- Keeps rain off a small circuit board on top of a drone's payload rack.
- Datum: the board's middle, on the rack plate's top face; z up.
- Board: 70 x 80 mm, with its parts reaching z = 18. The battery tray's underside is at z = 25.
- The 4 mm plate has M3 threads at (±44, ±49).
- A sheet of closed-cell foam, 8 mm thick, lies on the plate round the board: 104 x 114 mm outside, 72 x 82 mm inside, with 7.6 mm holes round the threads.
- Ten leads come in over the foam. On each long side: 3 mm at y = ±21 and 2.5 mm at y = ±7. At the rear: 6 mm at x = 10. At the front: 3 mm at x = −14.
- The foam must not be crushed by hard tightening.
- Outdoors, in sun, on 100 drones a year.

A hundred a year doesn't pay for a mould, so the cover is printed, in ASA because it stands in the sun. It is a box of 88 x 98 mm with 2 mm walls and roof. Its top is at z = 21, which leaves 1 mm over the board's parts and room for low screw heads under the tray.

The rim ends at z = 5.5, so it sinks 2.5 mm into the foam. Four round feet at the corners reach down to the plate and carry the M3 screws. However hard these are tightened, the foam is squeezed no further.

Each lead has its own notch, 0.2 mm wider than the lead and open at the bottom. The lead lies on the foam and the notch closes over it, so the cover lifts off without unplugging a lead from the board. The rack must first come down from the tray: the cover has only 4 mm above it, and its rim must rise 12.5 mm to clear the board's parts.

It prints standing on its flat roof, with the open side up, and so needs no support.

The part in build123d (millimetres):

```python
"""Board cover. Its rim sinks into the foam, and the leads in its notches lie on it; its feet stand on the rack plate."""

from build123d import *

UP, DOWN, RIGHT, LEFT, BACK, FRONT = (0, 0, 1), (0, 0, -1), (1, 0, 0), (-1, 0, 0), (0, 1, 0), (0, -1, 0)
BOTH = (1, -1)
CLEAR = {3: 3.4, 4: 4.5, 5: 5.5, 6: 6.6}
SERVO_PLUG_Y = 21
SWITCH_PLUG_Y = 7
HARNESS_PLUG = (10, 31)
CAMERA_PLUG = (-14, -33)
COVER, COVER_H, COVER_WALL, COVER_FOOT_D, COVER_FOAM_T, COVER_SINK = (88, 98), 21, 2, 8, 8, 2.5
SERVO_LEAD_D, SWITCH_LEAD_D, RACK_LEAD_D, CAMERA_LEAD_D = 3, 2.5, 6, 3
COVER_LEADS = [(BACK, HARNESS_PLUG[0], RACK_LEAD_D), (FRONT, CAMERA_PLUG[0], CAMERA_LEAD_D),
               *[(side, s * y, d) for side in (RIGHT, LEFT) for s in BOTH for y, d in ((SERVO_PLUG_Y, SERVO_LEAD_D), (SWITCH_PLUG_Y, SWITCH_LEAD_D))]]
LOW, HIGH = (Align.CENTER, Align.CENTER, Align.MIN), (Align.CENTER, Align.CENTER, Align.MAX)
CUT = Mode.SUBTRACT


def facing(points, way):
    return [Plane(origin=p, z_dir=way).location for p in points]


def grid(size, z, centre=(0, 0)):
    return [(centre[0] + a * size[0] / 2, centre[1] + b * size[1] / 2, z) for a in BOTH for b in BOTH]


def bosses(points, way, d, height):
    with Locations(*facing(points, way)):
        Cylinder(d / 2, height, align=LOW)


def holes(points, way, d, depth, lead=0):
    """Holes into the face that looks along way."""
    with Locations(*facing(points, way)):
        Cylinder(d / 2, depth, align=HIGH, mode=CUT)
        if lead:
            Cone(d / 2, d / 2 + lead, lead, align=HIGH, mode=CUT)


COVER_BOLTS = grid(COVER, 0)

rim = COVER_FOAM_T - COVER_SINK
with BuildPart() as cover:
    with Locations((0, 0, rim)):
        Box(*COVER, COVER_H - rim, align=LOW)
        Box(*[size - 2 * COVER_WALL for size in COVER], COVER_H - rim - COVER_WALL, align=LOW, mode=CUT)
    bosses(COVER_BOLTS, UP, COVER_FOOT_D, COVER_H)
    holes(COVER_BOLTS, DOWN, CLEAR[3], COVER_H)
    for (x, y, _), at, d in COVER_LEADS:
        with BuildSketch(Plane((x * COVER[0] / 2 or at, y * COVER[1] / 2 or at, 0), x_dir=UP, z_dir=(x, y, 0))):
            SlotOverall(2 * (COVER_FOAM_T + d + 0.1), d + 0.2)
        extrude(amount=-COVER_WALL, mode=CUT)

result = cover.part
```
